Once a blade has slid under a booklet, this piece presses down on the paper from above. It rides on the two rods of a small air cylinder. Origin midway between the rod ends: x forward, y across, z towards the blade.

- Rods: 8 mm across at y = ±12, with M4 threads 10 mm deep in their ends at z = 0.
- Blade: its face lies at z = 28 with the jaw open. Booklets up to 20 mm thick must enter from +x without catching, even with a lifted top sheet.
- A 2 mm rubber pad will be glued to the pressing face; no screw may touch the paper.
- A plate lies 1 mm behind the rod ends when open.
- A sensor's light beam passes at y = −41.5, x = −4; keep 5 mm clear of it.
- Force: 110 N. Quantity: 2,000 a year.
- People work beside the arm, and this piece moves forward with the blade at up to 40 N.

Paper enters from the front, so the front edge matters most. Ahead of the pad I add a 10 mm nose. It starts 2 mm thick and rises at 30° to a lip 1.5 mm above the pad's seat. The lip stands 0.5 mm below the pad's face, so the rubber does the pressing. But a square front edge on the pad would leave 0.5 mm of rubber in the way of a lifted sheet, which could catch on it. So I ask the pad's designer for a bevel along the whole front edge, and round its corners if they are rounded. It rises from 1 mm above the seat to the pad's face over a length of 2 mm, and so starts 0.5 mm below the lip.

With square front corners on the nose, a finger that met one would take up to 40 N on a few square millimetres. So I round both to a radius of 8 mm, seen from above. If 10 mm of the finger then bears on the 2 mm edge, it takes 40 / (10 × 2) = 2 N/mm², under the 3 N/mm² that ISO/TS 15066 allows on a fingertip; a 1 mm edge would give 4. The ramp still leads in a sheet that is lifted 28 − 2 − 20 = 6 mm above a 20 mm booklet. Tumbling breaks the jaw's edges before it is anodised. The model below shows neither the pad nor the broken edges.

The body is 30 mm long, 68 mm wide and 4 mm thick, milled from 6061-T6 flat bar, tumbled and anodised. With the 2 mm pad this leaves 28 − 6 = 22 mm of opening for a 20 mm booklet. The sides end at y = ±34, 7.5 mm short of the light beam.

Each side overhangs its rod by 22 mm. Under 110 N spread over the width, that gives about 7 MPa at the screw holes. The two M4 screws are countersunk from the pad side, so their heads lie below the rubber.

The model, in FreeCAD:

```python
"""Jaw. A ramped nose stands ahead of the pad and leads the booklet under it.

The brief's origin, midway between the rod ends, lies at (80, 0, 151) here; the axes point the same way.
"""

import math
import FreeCAD as App
import Part
from FreeCAD import Vector

CLEAR = {2: 2.2, 2.5: 2.8, 3: 3.4, 4: 4.5, 5: 5.5, 6: 6.6, 8: 9}
BLADE_Z = 179
CLAMP_X = 80
CLAMP_RODS = (-12, 12)
CLAMP_STROKE = 22
JAW_SIZE = (30, 68, 4)
JAW_PAD = 2
JAW_NOSE = 10
JAW_LIP = 1.5
JAW_RAMP = 30
JAW_TIP = 2  # the nose's thickness at its front: 1 mm would press too hard on a finger
JAW_CORNER = 8  # seen from above; the edges are broken by tumbling
JAW_Z = BLADE_Z - CLAMP_STROKE - JAW_PAD - JAW_SIZE[2]
DOWN = Vector(0, 0, -1)


def drill(part, places, d, depth, sink):
    """Cuts the holes into the part being built."""
    for place in places:
        part = part.cut(Part.makeCylinder(d / 2, depth, place, DOWN))
        part = part.cut(Part.makeCone(sink / 2, d / 2, (sink - d) / 2, place, DOWN))
    return part


back, front, seat = CLAMP_X - JAW_SIZE[0] / 2, CLAMP_X + JAW_SIZE[0] / 2, JAW_Z + JAW_SIZE[2]
tip, ramp = front + JAW_NOSE, (JAW_SIZE[2] + JAW_LIP - JAW_TIP) / math.tan(math.radians(JAW_RAMP))
side = JAW_SIZE[1] / 2

points = [(back, JAW_Z), (tip, JAW_Z), (tip, JAW_Z + JAW_TIP), (tip - ramp, seat + JAW_LIP), (front, seat + JAW_LIP), (front, seat), (back, seat)]
profile = Part.makePolygon([Vector(x, -side, z) for x, z in points + points[:1]])
part = Part.Face(profile).extrude(Vector(0, JAW_SIZE[1], 0))

# the nose's two front corners
outline = Part.makeBox(tip - back, JAW_SIZE[1], JAW_SIZE[2] + JAW_LIP, Vector(back, -side, JAW_Z))
corners = [e for e in outline.Edges if abs(e.CenterOfMass.x - tip) < 0.01 and abs(abs(e.CenterOfMass.y) - side) < 0.01]
part = part.common(outline.makeFillet(JAW_CORNER, corners))

part = drill(part, [Vector(CLAMP_X, y, seat) for y in CLAMP_RODS], CLEAR[4], JAW_SIZE[2] + 0.5, sink=9)

result = part.removeSplitter()
Part.show(result)
```
